A ward robot's head is a thin bowl that needs hold on the frame inside it, and a round ear on its right side is the place to hide that joint. Sizes are from the centre of the face: out to the right, up along the face, and back into the head. The bowl's side is about 205 mm out here, slightly curved, with a 24 mm hole 38 up and 89 back. The frame is a flat aluminium plate that ends 190 out, and its rear face lies 82 back. It has a hole for an M4 screw 182 out and 38 up, and the screw comes from the face's side. The ear is bonded to the bowl and may reach 250 out. No screw may show, and it is wiped daily. Fifty a year.

One piece does both jobs: a hollow disc outside the bowl, and a solid peg that passes through the bowl's hole to the frame. Its rim copies the bowl's curve, less 0.15 mm for glue. Peg and hollow disc in one piece are simple to print in PA12, and 50 a year would not carry a mould. It is filled and painted for wiping.

The peg is 23.7 mm thick, 0.15 clear all round in its hole, and reaches in to 174 out. A flat on it, 82 back, lies against the frame's rear face, so the screw pulls plastic flat onto metal. A 5 mm hole, 9 deep, takes a melted-in M4 insert, because the head will be opened again for service.

The disc is 94 mm across, centred 110 back, and ends 231 out with its edge rounded by 13 mm, so that nothing catches on it. Its wall is 2.5 mm. The peg runs on to the disc's outer wall and so supports it from behind.

The model, in CadQuery:

```python
"""Right ear."""

import math
import cadquery as cq

BOND = 0.15  # glue line
BOWL_ROWS = tuple((z, -half, half, -chin, crown, mid, full) for z, half, chin, crown, mid, full in [  # back of the head
    (-280, 28, -14, 66, 40, 2.1), (-274, 70, 18, 96, 38, 2.1), (-254, 118, 56, 126, 34, 2.2), (-212, 162, 98, 148, 28, 2.3),
    (-158, 191, 134, 158, 20, 2.5), (-105, 204, 158, 163, 10, 2.7), (-65, 209, 169, 165, 4, 2.85), (-32, 211, 173, 167, 0, 2.9),
    (-18, 212, 174, 168, 0, 2.9)])
PRINT_WALL = 2
HEAD_FRAME_Z = -82
EAR_AT, EAR_D, EAR_X, EAR_EDGE = (38, -110), 94, 231, 13
PEG_D, PEG_Z, EAR_PEG_X = 24, -89, 182


def even(rows, count):
    """Rows at even steps, on smooth curves through the given ones."""
    steps = [math.hypot(b[0] - a[0], max(abs(v - u) for u, v in zip(a[1:5], b[1:5]))) for a, b in zip(rows, rows[1:])]
    rates = [[(v - u) / h for u, v in zip(a, b)] for a, b, h in zip(rows, rows[1:], steps)]
    slopes = [rates[0], *([(p * k + q * h) / (h + k) for p, q in zip(a, b)] for a, b, h, k in zip(rates, rates[1:], steps, steps[1:])), rates[-1]]
    out = []
    for i in range(count):
        s, k = i * sum(steps) / (count - 1), 0
        while k < len(steps) - 1 and s > steps[k]:
            s, k = s - steps[k], k + 1
        t, h = s / steps[k], steps[k]
        weights = ((1 + 2 * t) * (1 - t) ** 2, t * t * (3 - 2 * t), t * (1 - t) ** 2 * h, t * t * (t - 1) * h)
        out.append([sum(w * v for w, v in zip(weights, values)) for values in zip(rows[k], rows[k + 1], slopes[k], slopes[k + 1])])
    return out


def spot(row, angle):
    z, x0, x1, y0, y1, mid, full = row
    c, s = math.cos(angle), math.sin(angle)
    r = (abs(c) ** full + abs(s) ** full) ** (-1 / full)
    return cq.Vector((x0 + x1) / 2 + (x1 - x0) / 2 * r * c, mid + (y1 - mid if s > 0 else mid - y0) * r * s, z)


def skin(rows, wall, count):
    """A smooth solid along z through rows, wall smaller all over."""
    rows, rings = even(rows, count), []
    angles = [math.pi * k / 16 for k in range(-8, 24)]
    for i, row in enumerate(rows):
        below, above, points = rows[max(i - 1, 0)], rows[min(i + 1, count - 1)], []
        for a in angles:
            out = (spot(row, a + 0.01) - spot(row, a - 0.01)).cross(spot(above, a) - spot(below, a)).normalized()
            point = spot(row, a) - out * wall
            if i in (0, count - 1):
                point = cq.Vector(point.x, point.y, row[0] + (-wall if i else wall))
            points.append(point)
        curve = cq.Edge.makeSpline(points, periodic=True, parameters=list(range(len(points) + 1)))
        rings.append(cq.Wire.assembleEdges([curve]))
    return cq.Solid.makeLoft(rings)


def bowl_skin(wall=0):
    return skin(BOWL_ROWS, wall, 22)


def peg(at, start, end, screw):
    """A peg through the bowl, with a flat and an insert for the head frame; start is its inner end."""
    frame = cq.Workplane("XY", origin=(*screw, HEAD_FRAME_Z))
    return (
        cq.Workplane("YZ", origin=(start, *at))
        .circle(PEG_D / 2 - BOND)
        .extrude(end - start)
        .cut(frame.rect(28, 28).extrude(-HEAD_FRAME_Z))
        .cut(frame.circle(5 / 2).extrude(-9))
    )


def ear_form(wall):
    return (
        cq.Workplane("YZ", origin=(170, *EAR_AT))
        .circle(EAR_D / 2 - wall)
        .extrude(EAR_X - wall - 170)
        .faces(">X")
        .edges()
        .fillet(EAR_EDGE - wall)
    )


def make_left_ear():
    return (
        ear_form(0)
        .cut(ear_form(PRINT_WALL + 0.5))
        .cut(cq.Workplane(obj=bowl_skin(-BOND)))
        .union(peg((EAR_AT[0], PEG_Z), EAR_PEG_X - 8, EAR_X - 1, (EAR_PEG_X, EAR_AT[0])))
    )


result = make_left_ear().mirror("YZ")
```
